- Uppermost piece of a robot's removable cover. It hides the plywood top and leads a shower over the side cloths.
- Datum: the middle of the base; x right, y rearward.
- The side cloths' outer faces form a box 849 x 999 mm. Tape 2 mm thick lies on the left and right faces. Layers 4.5 mm thick lie on the rear face.
- Through the top pass: two 30 mm square posts at (±200, -374), leaning back 15 degrees; two upright steel lugs, 3 mm thick and up to 50 long fore and aft, at (±236.5, 313); two cable glands with 52 mm flanges at (±285, -374).
- The posts stay bolted in when crews change the cover. So does the screen's ledge, which lies on the cloth at the front.
- No load but wind. It is folded, washed and refitted often.
- 20 a year, plus sets in clients' colours.

It has to come off past posts that stay put, so every opening needs a way to the edge. A 1 mm slit runs from the left edge through the left gland's hole and both posts' openings to the right gland's hole. Another runs from each lug's slot to the rear edge. The solid top beneath keeps out what passes the slits.

A slit from each post to its own side edge wouldn't free it with the ledge in place. The strip ahead of the posts would be trapped under the ledge: the posts stop it from drawing back, and the wide cloth behind can't follow it forward between them. So the slit also crosses the 364 mm between the posts' openings. It ends at the right gland, and the 114 mm beyond that hole keep the cloth in one piece. The front strip, 125 mm deep, draws out forward from its left end, and the cloth then comes away to the right, round the ledge's end. In use the strip is held at its ends by the side tapes.

The material is coated polyester, 0.5 mm thick, which sheds water and folds. It is cut flat with no tool to pay for, so another colour costs only cloth, tape and sewing.

Finished, it measures 854 x 1,004.5 mm outside, which covers the tapes and the rear layers. Its four edges hang 22 mm, enough to cover the 20 mm tape. The corners are left open, so the edges fold down without gathers.

The posts' openings are 36 x 46 mm, longer fore and aft because the posts lean. The lug slots are 8 x 58 mm, and the gland holes 56 mm, which clears the flanges by 2 mm all round.

The part in FreeCAD (millimetres):

```python
"""Top cloth. The underside is z = 0, and y = 0 lies 70 ahead of the base's middle; the four flaps are open at the corners, and three of them lie on tapes."""

import math
import FreeCAD as App
import Part
from FreeCAD import Vector

BASE_W = 850
BASE_D = 1000
BASE_Y = 70  # its middle lies behind the drive axle, so that the weight stands over the drive wheels
TOP_Z = 560  # upper face of the top panel
CLOTH = 0.5  # coated polyester
DROP = 22  # the top cloth hangs this far over the skirt
SLIT = 1
TAPE_T = 2
PLATE_T = 3
TOP_PLY = 5
TILT = 15  # leans back
SCREEN_INSET, SCREEN_Z = 20, 570  # its lower front edge, behind the front face and above the road
SCREEN_Y = BASE_Y - BASE_D / 2 + SCREEN_INSET
SCREEN_T = 65
MAST_X = 200
MAST = 30
SPACER_L = 20
SPIGOT_L = 2.5
WEB_Y = SCREEN_T + SPIGOT_L + SPACER_L + PLATE_T  # back of the rails and the ledge
MAST_Y = WEB_Y + MAST / 2
BRACE = 20
BRACE_SPAN = 840
BRACE_Z = 750
BRACE_FOOT_Z = 590
GLAND_X = 285  # cable ways through the top panel, outboard of the deck and its electrics
GLAND_FLANGE = (52, 3)
SIN, COS = (f(math.radians(TILT)) for f in (math.sin, math.cos))


def on_mast(x, y, z):
    """A point of the screen's frame, in the robot's."""
    return x, SCREEN_Y + y * COS + z * SIN, SCREEN_Z - y * SIN + z * COS


def up_mast(height, y=MAST_Y):
    """How far up the screen's frame a height above the road lies."""
    return (height - SCREEN_Z + y * SIN) / COS


_, BRACE_TOP_Y, BRACE_TOP_Z = on_mast(0, MAST_Y, BRACE_Z)
BRACE_SLOPE = math.degrees(math.asin((BRACE_TOP_Z - BRACE_FOOT_Z) / BRACE_SPAN))
BRACE_FOOT_Y = BRACE_TOP_Y + BRACE_SPAN * math.cos(math.radians(BRACE_SLOPE))
BRACE_X = MAST_X + MAST / 2 + BRACE / 2
LUG_X = BRACE_X + BRACE / 2 + PLATE_T / 2
MAST_HOLE, LUG_HOLE = (36, 46), (8, 58)  # in the top panel and the top cloth
MAST_HOLE_Y = on_mast(0, MAST_Y, up_mast(TOP_Z - TOP_PLY / 2))[1]
SIDES = (-1, 1)


def folded(a, b, drop, t, r):
    """Section of sheet t thick from outer face a to outer face b, with inside bend radius r and both ends hanging down."""
    R = r + t
    s = math.sqrt(0.5)

    def line(p, q):
        return Part.LineSegment(Vector(*p), Vector(*q)).toShape()

    def bend(x, side, radius):
        """Quarter circle about (x, -r), between the flap and the top."""
        return Part.Arc(
            Vector(x + side * radius, -r),
            Vector(x + side * radius * s, -r + radius * s),
            Vector(x, -r + radius),
        ).toShape()

    edges = [
        line((a, -drop), (a, -r)),
        bend(a + R, -1, R),
        line((a + R, t), (b - R, t)),
        bend(b - R, 1, R),
        line((b, -r), (b, -drop)),
        line((b, -drop), (b - t, -drop)),
        line((b - t, -drop), (b - t, -r)),
        bend(b - R, 1, r),
        line((b - R, 0), (a + R, 0)),
        bend(a + R, -1, r),
        line((a + t, -r), (a + t, -drop)),
        line((a + t, -drop), (a, -drop)),
    ]
    return Part.Face(Part.Wire(edges))


def slot(x, y, width, length, z, height):
    """Upright slot cutter, long along y."""
    r, h = width / 2, (length - width) / 2
    edges = [
        Part.LineSegment(Vector(x + r, y - h, z), Vector(x + r, y + h, z)).toShape(),
        Part.Arc(Vector(x + r, y + h, z), Vector(x, y + h + r, z), Vector(x - r, y + h, z)).toShape(),
        Part.LineSegment(Vector(x - r, y + h, z), Vector(x - r, y - h, z)).toShape(),
        Part.Arc(Vector(x - r, y - h, z), Vector(x, y - h - r, z), Vector(x + r, y - h, z)).toShape(),
    ]
    return Part.Face(Part.Wire(edges)).extrude(Vector(0, 0, height))


def top_openings(gland, z, height):
    """Ways for uprights, brace lugs and cables through the top of the base."""
    ways = []
    for side in SIDES:
        w, d = MAST_HOLE
        hole = Part.makeBox(w, d, height, Vector(side * MAST_X - w / 2, MAST_HOLE_Y - d / 2, z))
        upright = [e for e in hole.Edges if e.BoundBox.ZLength > height / 2]
        ways.append(hole.makeFillet(4, upright))
        ways.append(slot(side * LUG_X, BRACE_FOOT_Y, LUG_HOLE[0], LUG_HOLE[1], z, height))
        ways.append(Part.makeCylinder(gland / 2, height, Vector(side * GLAND_X, MAST_HOLE_Y, z)))
    return ways


FLAP_X, FRONT_FLAP_Y, REAR_FLAP_Y = BASE_W / 2 + TAPE_T, BASE_Y - BASE_D / 2, BASE_Y + BASE_D / 2 + 2 * TAPE_T + CLOTH  # outer faces of the top cloth

t, corner = CLOTH, 3

# top with the side flaps
across = folded(-FLAP_X, FLAP_X, DROP, t, 2 * t)
across.Placement = App.Placement(Vector(0, FRONT_FLAP_Y + corner, 0), App.Rotation(Vector(1, 0, 0), 90))
across = across.extrude(Vector(0, REAR_FLAP_Y - FRONT_FLAP_Y - 2 * corner, 0))

# top with the front and rear flaps
along = folded(FRONT_FLAP_Y, REAR_FLAP_Y, DROP, t, 2 * t)
along.Placement = App.Placement(Vector(-FLAP_X + corner, 0, 0), App.Rotation(Vector(1, 1, 1), 120))
along = along.extrude(Vector(2 * (FLAP_X - corner), 0, 0))

cloth = across.fuse(along).removeSplitter()

low, height = -DROP - 1, DROP + t + 2
cuts = top_openings(GLAND_FLANGE[0] + 4, low, height)
# from the right gland to the left edge: the strip under the ledge draws out forward, and stays joined at the right
cuts.append(Part.makeBox(BASE_W, SLIT, height, Vector(GLAND_X - BASE_W, MAST_HOLE_Y - SLIT / 2, low)))
for side in SIDES:
    cuts.append(Part.makeBox(SLIT, BASE_D / 4, height, Vector(side * LUG_X - SLIT / 2, BRACE_FOOT_Y, low)))

result = cloth.cut(cuts).removeSplitter()
Part.show(result)
```
